A fanless cabinet heater, built 20,000 times a year, needs a body that passes at least 150 W from a 220 °C core to still, damp air at 10 °C, with an estimated 0.5 K/W lost before the heat reaches it, and that weighs 0.8 kg at most. From the core's axis at the body's lower end, the core and its silicone bed take 24 x 6.7 mm over a height of 135 mm, and a plastic deck reaching 8 mm forward and rearward carries the body, with 3.9 mm screw holes 21 mm to each side. Two hooks on a back plate 28.5 mm behind the axis, 24 mm tall and centred 82 mm up, point outward from 21.7 to 24.1 mm with their holding faces at 25.4 mm; the body slides down onto them and must stay free to grow upward, in a room 100 mm wide that ends 40 mm in front.

The limit is (220 − 10)/150 = 1.4 K/W in all, which leaves 0.9 for the body. One section serves the whole height, so it is extruded in aluminium 6063, sawn and anodised against the damp.

The cavity lies in the middle of a 16 mm deep hub, so both broad faces of the core give off heat. Webs 7 mm thick lead it to the side fins. An outline of about 1.4 m gives 0.19 m², or 0.8 K/W at an estimated 6.5 W/m²K.

The front fins stand 5.4 to 6.4 mm apart at their tips, near the 6 mm that free convection wants at this height. Tips of 3 mm instead of 1.6 would add 0.25 kg to about 0.65 and break the limit.

The 2.8 mm ports for 3.5 mm tapping screws open rearward through slots, so they need no mandrels in the die. Two full-length ledges slide behind the hooks and leave the body free upward.

The part in FreeCAD (millimetres):

```python
"""Finned body."""

from math import radians, tan

import FreeCAD as App
import Part
from FreeCAD import Vector

BODY_W = 90
BODY_L = 135
BODY_FRONT = -30.5
BODY_REAR = 27.5
FRONT_FINS = {0: 22.5, 7.3: 22.5, 15.3: 22.5, 22.4: 11.5, 29.4: 9.5, 36.5: 4.5}  # x: free length
SIDE_FINS = {-23.5: 6, -16.4: 15, -8.2: 18, 0: 18, 8.2: 18, 17.4: 18, 26.7: 18}  # y: free length
REAR_FINS = {0: 19.5, 7.3: 19.5, 15.3: 19.5}
FIN_TIP, FIN_TAPER, FIN_R = 1.6, 0.5, 0.6
RIDGE_START, RIDGE_PITCH, RIDGE_H = 2, 1.2, 0.25
SHOULDER_X, SHOULDER_Y, CORNER_TIP = 29, -19, 2
HUB_D, WEB_T, SPINE_X, SPINE_Y, SPINE_T = 16, 7, 27, -14.5, 2.5
PORT_X, PORT_D, PORT_SLIT, LEDGE_X = 21, 2.8, 1.4, 22
PORTS = [(PORT_X, 0), (-PORT_X, 0)]
PTC_T = 2.5
ELECTRODE_T = 0.5
WRAP_T = 0.2
STACK_T = PTC_T + 2 * ELECTRODE_T
TUBE_T = 1
TUBE_BORE = 22
POTTING_T = 0.4
CAVITY_W, CAVITY_D, CAVITY_R = TUBE_BORE + 2 * TUBE_T, STACK_T + 2 * (WRAP_T + TUBE_T + POTTING_T), 0.8


def symmetric(half):
    """A whole outline from the corners of its right half."""
    return half + [(-x, y) for x, y in reversed(half)]


def fin_half(depth):
    return FIN_TIP / 2 + depth * tan(radians(FIN_TAPER))


def placed(x, y, angle=0):
    return App.Placement(Vector(x, y, 0), App.Rotation(Vector(0, 0, 1), angle))


def prism(outline, place=App.Placement()):
    """An outline in XY, placed and extruded over the body's length."""
    points = [place.multVec(Vector(x, y, 0)) for x, y in outline]
    return Part.Face(Part.makePolygon(points + points[:1])).extrude(Vector(0, 0, BODY_L))


def upright(shape):
    """The edges that run over the body's length."""
    return [e for e in shape.Edges if e.Length > BODY_W]


side, stem, inner = BODY_W / 2, max(REAR_FINS), SPINE_X - SPINE_T
fins = [(placed(x, BODY_FRONT), length) for x, length in FRONT_FINS.items()]
fins += [(placed(x, BODY_REAR, 180), length) for x, length in REAR_FINS.items()]
fins += [(placed(side, y, 90), length) for y, length in SIDE_FINS.items()]

# Hub, web, shoulder, corner rib and spine of the right half
core = prism([(0, -HUB_D / 2), (stem, -HUB_D / 2), (stem + SPINE_T, -WEB_T / 2), (inner, -WEB_T / 2), (inner, SHOULDER_Y + SPINE_T),
              (stem, SHOULDER_Y + SPINE_T), (stem, SHOULDER_Y), (SHOULDER_X, SHOULDER_Y), (side - CORNER_TIP, BODY_FRONT),
              (side, BODY_FRONT), (side, BODY_FRONT + FIN_TIP), (SPINE_X, SPINE_Y), (SPINE_X, max(SIDE_FINS)),
              (inner, max(SIDE_FINS)), (inner, WEB_T / 2), (stem + SPINE_T, WEB_T / 2), (stem, HUB_D / 2), (0, HUB_D / 2)])
blades = [prism(symmetric([(fin_half(d), d) for d in (0, length + SPINE_T)]), tip) for tip, length in fins[:-1]]
# the rearmost fin runs on inward, as a ledge for the tie of the back plate
blades.append(prism(symmetric([(fin_half(d), d) for d in (0, side - LEDGE_X)]), fins[-1][0]))
half = core.multiFuse(blades).removeSplitter()
half = half.makeFillet(FIN_R, [e for e in upright(half) if e.CenterOfMass.x > 0.1])

ridges = []
for tip, length in fins:  # serrated flanks
    steps = 2 * int((length - RIDGE_START - FIN_R) / RIDGE_PITCH)
    depths = [RIDGE_START + i * RIDGE_PITCH / 2 for i in range(steps + 1)]
    ridges.append(prism(symmetric([(fin_half(d) + i % 2 * RIDGE_H, d) for i, d in enumerate(depths)]), tip))
half = half.multiFuse(ridges).removeSplitter()

half = half.common(Part.makeBox(BODY_W, BODY_W, BODY_L, Vector(0, -BODY_W / 2, 0)))
body = half.fuse(half.mirror(Vector(0, 0, 0), Vector(1, 0, 0))).removeSplitter()

cavity = Part.makeBox(CAVITY_W, CAVITY_D, BODY_L, Vector(-CAVITY_W / 2, -CAVITY_D / 2, 0))
body = body.cut(cavity.makeFillet(CAVITY_R, upright(cavity)))
for x, y in PORTS:  # open screw ports
    body = body.cut(Part.makeCylinder(PORT_D / 2, BODY_L, Vector(x, y, 0)))
    body = body.cut(Part.makeBox(PORT_SLIT, WEB_T, BODY_L, Vector(x - PORT_SLIT / 2, y, 0)))

result = body
Part.show(result)
```
